- Carries and turns a welding positioner's table, and leads 200 A past the bearings to a slip ring.
- Heights along its axis from the tilt axis:
  - Table: 106 to 118; 60 H7 bore, four M8 countersunk screws on an 82 circle.
  - Housing and seal: top at 91; seal 55 × 70 × 8.
  - Two 32006 taper bearings, back to back: cones at 64–81 and 33–50. The upper goes in through the seal.
  - Below them: 0.5 grease shield, 2.5 backing ring, M30 × 1.5 locknut 9 thick.
  - Brass slip ring: 24 H7 bore, at 3–19, pressed on.
  - Reducer: hollow shaft 18, −83.5 to −5.5, key 6 × 6 × 56.
- Load: 150 kg with its centre at 218, axis horizontal. Torque 73 N m, peak 110 N m, at up to 5 rpm.
- 100 a year.

Everything but the table goes on from below, so the diameters step down: 55 at the seal, 30 at the bearings, 24 at the slip ring, 18 in the reducer.

The section to check for bending is the shoulder over the upper cone: 1,470 × (218 − 81) = 201 N m, or 76 MPa at 30 mm. In the tail, 110 N m gives about 108 MPa with the keyway taken off. C45 carries both.

The table bolts straight to a flange, 98 across and 14 thick. A separate hub would add a joint to the current's path. A 60 mm spigot centres the table and ends flush with its face.

The upper cone's seat is a press fit. The lower one is slightly slimmer, so that the locknut can draw the cone on. The ring's seat is 0.05 mm over size, to keep the brass tight when it warms.

It is turned from bar, then the bearing and ring seats are ground in one chucking, with the tail on a centre, so they run true to each other.

CAD program (CadQuery, mm):

```python
"""Spindle."""

import math
import cadquery as cq

PLATE = 6
CRADLE_TOP = 41
UNDER_TOP = CRADLE_TOP - PLATE
TABLE_T = 12
TABLE_FACE = 118
SPIGOT_D, HUB_PCD = 60, 82
HUB_TOP = TABLE_FACE - TABLE_T
HUB_D, HUB_T = 98, 14
HUB_UNDER = HUB_TOP - HUB_T
TAPER_BORE = 30
TAPER_T = 17
UPPER_CUP, LOWER_CUP = 64, 50  # the shoulders that the cups stand on
SEAL_D = 55
SHIELD_T = 0.5
BACKING_T = 2.5
LOCKNUT_T = 9
SHIELD_Z = LOWER_CUP - TAPER_T - SHIELD_T
LOCKNUT_TOP = SHIELD_Z - BACKING_T
THREAD_FROM = LOCKNUT_TOP - LOCKNUT_T - 2  # the slip ring's shoulder
TAIL_D, TAIL_FROM, TAIL_END = 18, 1, -83
TAIL_KEY = (6, 56, 3.5)  # DIN 6885 A: width, length, depth in the shaft
POST_L = 35
TORQUE_PLATE_T = 8
TORQUE_PLATE_Z = UNDER_TOP - POST_L - TORQUE_PLATE_T
BIG_FACE = 36.5
WORM_Z = TORQUE_PLATE_Z - BIG_FACE
RING_WEB = 16
RING_SEAT = 24
RING_TIGHT = 0.05
RING_END = THREAD_FROM - RING_WEB


def keyway(key, shaft_d, z):
    """The room of a DIN 6885 A key on the +x side of a shaft."""
    width, length, depth = key
    plane = cq.Plane(origin=(shaft_d / 2 - depth, 0, z), xDir=(0, 0, 1), normal=(1, 0, 0))
    return cq.Workplane(plane).slot2D(length, width).extrude(2 * depth)


SLIP = 0.01  # off a shaft's radius, for a sliding fit
TIGHT = 0.008  # on a shaft's radius, for a press fit


def drill_point(d):
    return d / 2 / math.tan(math.radians(118 / 2))


CONE_BACK, SHOULDER_R = UPPER_CUP + TAPER_T, 0.8
CREST, SNUG, PRESSED = TAPER_BORE / 2 - 0.02, TAPER_BORE / 2 + 0.005, TAPER_BORE / 2 + TIGHT  # M30 x 1.5 6g; k5, for the cone that the locknut draws on; m5, for the upper cone
THREAD_END = SHIELD_Z - 1  # it runs out under the backing ring, so that the grease shield has a full seat
SPINDLE_TAIL = [(TAIL_D / 2 - 1, TAIL_END), (TAIL_D / 2 - SLIP, TAIL_END + 1), (TAIL_D / 2 - SLIP, TAIL_FROM)]  # in the reducer's 18 H8 bore
SPINDLE_RING = [(RING_SEAT / 2 - 0.7, TAIL_FROM), ((RING_SEAT + RING_TIGHT) / 2, RING_END), ((RING_SEAT + RING_TIGHT) / 2, THREAD_FROM)]  # v7: the brass stays tight to 120 C
SPINDLE_THREAD = [(CREST - 1, THREAD_FROM), (CREST, THREAD_FROM + 1), (CREST, THREAD_END)]
SPINDLE_SEATS = [(SNUG, THREAD_END + 0.5), (SNUG, UPPER_CUP - 4), (PRESSED, UPPER_CUP - 1), (PRESSED, CONE_BACK - SHOULDER_R)]
SPINDLE_LAND = [(SEAL_D / 2 - 2, CONE_BACK), (SEAL_D / 2, CONE_BACK + 3), (SEAL_D / 2, HUB_UNDER)]
SPINDLE_FLANGE = [(HUB_D / 2 - 1, HUB_UNDER), (HUB_D / 2, HUB_UNDER + 1)]
SPINDLE_HEAD = [(SPIGOT_D / 2 - 0.5, TABLE_FACE), (SPIGOT_D / 2 - SLIP, TABLE_FACE - 0.5), (SPIGOT_D / 2 - SLIP, HUB_TOP), (HUB_D / 2 - 0.5, HUB_TOP), (HUB_D / 2, HUB_TOP - 0.5)]  # 60 g6
CENTRE_MOUTH, CENTRE_PILOT, CENTRE_DEEP = 6.7, 3.2, 7  # DIN 332 A, in the tail


def centre_hole(z, inward):
    cone = (CENTRE_MOUTH - CENTRE_PILOT) / 2 / math.tan(math.radians(30))
    return [(r, z + inward * deep) for r, deep in ((CENTRE_MOUTH / 2, 0), (CENTRE_PILOT / 2, cone), (CENTRE_PILOT / 2, CENTRE_DEEP), (0, CENTRE_DEEP + drill_point(CENTRE_PILOT)))]


hub_screws = (
    cq.Workplane("XY", origin=(0, 0, HUB_UNDER))
    .polarArray(HUB_PCD / 2, 0, 360, 4)
    .circle(8 / 2)  # M8
    .extrude(HUB_T)
)

spindle = (
    cq.Workplane("XZ")
    .polyline([*reversed(centre_hole(TAIL_END, 1)), *SPINDLE_TAIL, *SPINDLE_RING, *SPINDLE_THREAD, *SPINDLE_SEATS])
    .tangentArcPoint((SHOULDER_R, SHOULDER_R))
    .polyline([*SPINDLE_LAND, *SPINDLE_FLANGE, *reversed(SPINDLE_HEAD), (0, TABLE_FACE)], includeCurrent=True)
    .close()
    .revolve(360, (0, 0, 0), (0, 1, 0))
    .cut(keyway(TAIL_KEY, TAIL_D, WORM_Z))
    .cut(hub_screws)
)

result = spindle
```
